Job: guide the piston rod of a small air gripper where it leaves the cylinder, and cover the O-ring seats beneath. Datum: the underside, which lies on a plastic sealing disc.

- Housing bore: 26 mm.
- Rod: hardened and ground, 7 mm, sliding 3.5 mm, five million cycles a year, with little lubrication.
- Side load from the rod: up to 15 N.
- O-ring seats below: open between 7 and 10.4 mm diameter, and between 22.8 and 26 mm. Both must be covered.
- A plastic support stands on this piece at 3 mm height. It has a central 9.5 mm hole and must be centred by this piece.
- The rod's wide head comes down to 18.7 mm height.
- Thrust: 394 N upward from the disc, passed on to the support.
- Yearly need: 1,000.

A hardened rod running almost dry calls for a bearing metal, so the whole flange is phosphor bronze and needs no separate bush. It is turned from bar, with rim, hub and bore in one chucking so that the rod runs true to the housing.

The rim is 25.92 mm, close in the 26 mm bore, and 3 mm thick as the support requires. Its flat underside closes both O-ring seats.

Three millimetres is short for a guide, so a 9.2 mm hub rises through the support's hole and brings the bore to 7 mm, one rod diameter. The 15 N side load is then 15 / (7 × 7) = 0.3 MPa. The same hub centres the support. The bore is 7.05 mm. The hub's wall is about 1.1 mm, and it stops well below the rod's head.

The model, in OpenSCAD:

```openscad
// Guide flange.

$fn = 96;

EDGE_BREAK = 0.3;
SEAT_D = 26;
GUIDE_FLANGE_T = 3;
GUIDE_FLANGE_D = SEAT_D - 0.08;
GUIDE_FLANGE_BORE = 7.05;
HUB_D = 9.2;
GUIDE_L = 7;  // the rod's bush, one diameter long
eps = 0.01;

// Standing disc with its top edge broken
module disc(d, h) {
    rotate_extrude()
        polygon([
            [0, 0],
            [d / 2, 0],
            [d / 2, h - EDGE_BREAK],
            [d / 2 - EDGE_BREAK, h],
            [0, h]
        ]);
}

// Through bore, chamfered at the hub's end
module bore() {
    r = GUIDE_FLANGE_BORE / 2;
    rotate_extrude()
        polygon([
            [0, -eps],
            [r, -eps],
            [r, GUIDE_L - EDGE_BREAK],
            [r + EDGE_BREAK + eps, GUIDE_L + eps],
            [0, GUIDE_L + eps]
        ]);
}

module flange() {
    difference() {
        union() {
            disc(GUIDE_FLANGE_D, GUIDE_FLANGE_T);
            disc(HUB_D, GUIDE_L);
        }
        bore();
    }
}

flange();
```
